Wire ends that bulge from a motor's stator must not touch the earthed frame or the screw heads in front of them. The end turns reach a radius of 31.4 mm and stand 13.5 mm out from the stack, whose face is plain iron from 30 to 35 mm radius; the frame leaves 33 mm radius, screw heads begin 16.3 mm from the stack, and a 39.5 mm rotor passes through the middle. Four leads and a thermal protector, 15 mm wide and 7 mm deep, sit on top of one end at 27.3 mm radius and need a way out. Both ends of the stator get the same part, 12,000 a year, varnished in place at up to 120 °C.

The gap between end turns and frame is about 1.6 mm, so this is a thin cup: 1 mm walls of flame-retardant PBT-GF30, which takes the heat and the varnish oven. At 12,000 a year a simple two-plate mould pays.

The rim stands on the plain iron outside the slots. Inside, the cup is 31.5 mm in radius at its far end and widens by 1° of draft toward the rim. Outside it is 32.5 to 32.75 mm, within the frame's 33 mm. It ends 14.5 mm from the stack, 1.8 mm short of the screw heads. A hole of 21 mm radius clears the rotor.

A window 22 mm wide passes the leads and the protector. It starts 3.5 mm above the rim, so the rim stays a closed ring. It runs out through the end wall, so the mould can form it without a slide.

The part in CadQuery (millimetres):

```python
"""Winding cap. Its rim stands on the stack; the window passes the leads and the protector."""

import math
import cadquery as cq

def tan(degrees):
    return math.tan(math.radians(degrees))


CORE_DRAFT = 3
END_TURN_END = 13.5
CAP_INNER_R, CAP_HOLE_R, CAP_WALL, CAP_DRAFT, CAP_WINDOW_W, CAP_SILL = 31.5, 21, 1, 1, 22, 3.5  # insulates the end turns from the frame


def section(points):
    """Half a turned piece, from (radius, z) corners."""
    return cq.Workplane("XZ").polyline(points).close()


def post(radius, root, top, draft=CORE_DRAFT):
    """A cast or moulded boss of that radius at its top, which widens toward its root."""
    return section(
        [(0, root), (radius + abs(top - root) * tan(draft), root), (radius, top), (0, top)]
    ).revolve(360, (0, 0, 0), (0, 1, 0))


def cap_room():
    return (
        post(CAP_INNER_R, 0, END_TURN_END, CAP_DRAFT)
        .edges(">Z")
        .fillet(0.8)
        .union(post(CAP_HOLE_R, END_TURN_END, END_TURN_END + CAP_WALL, CAP_DRAFT))
    )


window = (
    cq.Workplane("XY", origin=(0, CAP_INNER_R, CAP_SILL))
    .rect(CAP_WINDOW_W, CAP_INNER_R)
    .extrude(END_TURN_END, taper=-CORE_DRAFT)
)

cap = (
    post(CAP_INNER_R + CAP_WALL, 0, END_TURN_END + CAP_WALL, CAP_DRAFT)
    .edges(">Z")
    .fillet(0.8 + CAP_WALL)
    .cut(cap_room())
    .cut(window)
)

result = cap
```
